Three canvas loops hold up the front of a magazine sling on a side table. Each passes outward through a slot in the front rail, and something must lie in the loop outside so that it cannot slip back. Design that piece: 600 a year.

Datum: the slot's centre on the rail's outer face.

- The slot is 55 x 5 mm, long side level. Its rounded mouth opens to 59 x 9 mm at the face.
- The loop is 50 mm wide, of cloth 2 mm thick.
- For the outer loops, a table leg stands 50 mm to one side. The neighbouring loop is 162.5 mm away on the other.

The middle loop takes the most and may pull inward with 30 N. The owner pushes the piece in sideways by hand and out with a finger, without tools, whenever the sling is washed. It is in full view on a dark rosewood table.

A plain round peg suits a loop best: the cloth closes round it as the pull grows, and friction holds it without a catch. With the sling empty that hold is light, which I accept for the sake of easy removal.

The diameter is 10 mm, twice the slot's height and still 1 mm more than the rounded mouth. The length is 65 mm. It overlaps the mouth by 3 mm at each end and leaves 7.5 mm showing on each side of the loop, enough for a fingertip to push. An outer peg keeps 17.5 mm clear of the leg, and there is 97.5 mm between neighbouring pegs, so each can be fed in from the open side.

It is rosewood, like the table, with straight grain along the peg. It is sawn from turned rod, then both ends are faced and given a 0.5 mm chamfer, which leads the peg into the cloth without snagging. Oil finishes it.

CAD program (FreeCAD, mm):

```python
"""Peg, drawn along Z about its middle.

In use it lies level along the slot, its axis about 5.7 mm outside the datum.
"""

import FreeCAD as App
import Part
from FreeCAD import Vector

PEG_D, PEG_L, PEG_CHAMFER = 10, 65, 0.5

half = Part.makeCylinder(PEG_D / 2, PEG_L / 2)
end_edges = [e for e in half.Edges if e.BoundBox.ZMin > PEG_L / 4]
half = half.makeChamfer(PEG_CHAMFER, end_edges)

result = half.fuse(half.mirror(Vector(0, 0, 0), Vector(0, 0, 1)))
Part.show(result)
```
